- This gear turns the wheel axle of a small floor toy from a vertical shaft. One per toy, 200,000 a year.
- Datum: the point where both axes cross at 90 degrees. Distances run along the axle.
- Mate: a 24-tooth acetal straight bevel gear, module 0.5 at a pitch radius of 6 mm, 20 degree pressure angle. Its teeth cover pitch radii from 3.8 to 6.25 mm.
- Ratio: the axle turns 24/14 times as fast as the shaft.
- Axle: 2.0 mm steel, knurled to 2.18 mm, with a 3 mm shoulder whose face is at 3.9 mm.
- A fixed cheek stands at 8.7 mm. The trough round the gear leaves 4.5 mm from the axis.
- Torque: 11 N mm at the motor's rating, 47 N mm for the seconds before a fuse opens if the wheels are held.
- Greased, indoors.

A ratio of 24/14 against 24 teeth asks for 14 teeth here, on a pitch cone of 30.3 degrees.

PA6 runs against the acetal mate, because two gears of the same plastic wear faster. Moulding forms the teeth straight from the core, as they open toward the small end.

The toe lies at 3.9 mm, on the axle's shoulder, so pressing the gear home also sets the mesh. The teeth run back to 6.9 mm and are trimmed to 7.9 mm across, which clears the trough by over 0.5 mm.

A 4.4 mm hub lengthens the 1.98 mm press bore to 4 mm. It ends at 7.9 mm. The 0.8 mm left to the cheek keeps the gate's stub on the hub from rubbing.

At a mean pitch radius of 3 mm the teeth carry 11/3 = 3.7 N in work and 16 N stalled. The stalled case is to be tested.

CAD program (build123d, mm):

```python
"""Axle gear."""

from math import acos, asin, atan, cos, hypot, pi, radians, sin, tan
from build123d import *

THIN = 1.2
DRAFT = 1.0
HUB_D = 4.4
PRESS_D = 1.98  # grips on a straight knurl, 2.18 over its crests
LEAD_IN = 0.3
GATE_ROOM = 0.9  # beside a turning face that carries the stub of a gate
CARRIER_Y = 10
MODULE, PRESSURE_ANGLE, THINNING = 0.5, 20, 0.06
CROWN_TEETH = 24
BEVEL_TEETH = 14
BEVEL_TOE = 3.9
BEVEL_BACK = 6.9
UP = (Align.CENTER, Align.CENTER, Align.MIN)
CUT = Mode.SUBTRACT
CENTRE = [(0, 0)]


def turned(*points):
    """A closed profile of (radius, z) or (radius, z, blend) revolved about z."""
    with BuildPart() as solid:
        with BuildSketch(Plane.XZ) as profile:
            Polygon(*[p[:2] for p in points], align=None)
            for r, z, blend in (p for p in points if len(p) == 3 and p[2]):
                fillet(profile.vertices().sort_by_distance((r, z, 0))[0], blend)
        revolve(axis=Axis.Z)
    return solid.part


def posts(places, d, root_z, tip_z, mode=Mode.ADD, angle=DRAFT):
    """Round bosses or cored holes, d across at the tip and wider toward the root."""
    root_r = d / 2 + abs(tip_z - root_z) * tan(radians(angle))
    with Locations(*[(x, y, min(root_z, tip_z)) for x, y in places]):
        radii = (root_r, d / 2) if tip_z > root_z else (d / 2, root_r)
        Cone(*radii, abs(tip_z - root_z), align=UP, mode=mode)


def holes(places, d, mouth_z, end_z, lead_in=0, angle=0):
    """Holes with a chamfer at the mouth; an angle narrows them toward the end."""
    way, end_r = (1 if end_z > mouth_z else -1), d / 2 - abs(end_z - mouth_z) * tan(radians(angle))
    mouth = [(d / 2 + lead_in, mouth_z), (d / 2, mouth_z + way * lead_in)] if lead_in else [(d / 2, mouth_z)]
    pin = turned((0, mouth_z), *mouth, (end_r, end_z), (0, end_z))
    with Locations(*places):
        add(pin, mode=CUT)


def toothed(teeth, flank):
    """A gear's outline with a tooth on the x axis; flank lists (radius, half angle) from root to tip."""
    def at(r, angle):
        return r * cos(angle), r * sin(angle)

    (root_r, root_a), (tip_r, _), pitch = flank[0], flank[-1], 2 * pi / teeth
    with BuildSketch() as outline:
        with BuildLine():
            for k in range(teeth):
                rise, fall = ([at(r, k * pitch + way * a) for r, a in flank] for way in (-1, 1))
                for side in (rise, fall):
                    if len(side) == 4:
                        Line(*side[:2])
                    if len(side) <= 4:
                        ThreePointArc(*side[-3:])
                    else:
                        Spline(*side)
                ThreePointArc(rise[-1], at(tip_r, k * pitch), fall[-1])
                ThreePointArc(fall[0], at(root_r, (k + 0.5) * pitch), at(root_r, (k + 1) * pitch - root_a))
        make_face()
    return outline.sketch


def flank_points(root, base, tip, half_angle):
    """Three points of an involute, and a radial foot where the root lies well under the base circle."""
    if base - root < 0.05 * (tip - root):
        return [(r, half_angle(max(r, base))) for r in (root, (root + tip) / 2, tip)]
    return [(root, half_angle(base))] + [(r, half_angle(r)) for r in (base, (base + tip) / 2, tip)]


def bevel_outline(teeth, mate, height):
    """Section of a straight bevel gear (spherical involute) at that height over its apex."""
    cone = atan(teeth / mate)
    base, module = asin(sin(cone) * cos(radians(PRESSURE_ANGLE))), 2 / hypot(teeth, mate)

    def unwound(polar):
        return acos(min(cos(polar) / cos(base), 1)) / sin(base) - acos(min(tan(base) / tan(polar), 1))

    def half_angle(polar):
        return (pi / 2 - 1.5 * THINNING / MODULE) / teeth + unwound(cone) - unwound(polar)

    flank = flank_points(cone - 1.25 * module, base, cone + 0.95 * module, half_angle)
    return Pos(0, 0, height) * toothed(teeth, [(height * tan(polar), a) for polar, a in flank])


def bevel_gear(teeth, mate, toe, back, hub_end, bore):
    """Origin at the apex of its pitch cone; bore: the end at which the shaft goes in, and the other."""
    with BuildPart() as gear:
        loft([bevel_outline(teeth, mate, toe), bevel_outline(teeth, mate, back)], ruled=True)
        Cylinder(MODULE * (teeth / 2 + cos(atan(teeth / mate))), back, align=UP, mode=Mode.INTERSECT)
        posts(CENTRE, HUB_D, back, hub_end)
        holes(CENTRE, PRESS_D, *bore, LEAD_IN)
    return gear.part


hub_end = CARRIER_Y - THIN - GATE_ROOM

result = bevel_gear(BEVEL_TEETH, CROWN_TEETH, BEVEL_TOE, BEVEL_BACK, hub_end, (BEVEL_TOE, hub_end))
```
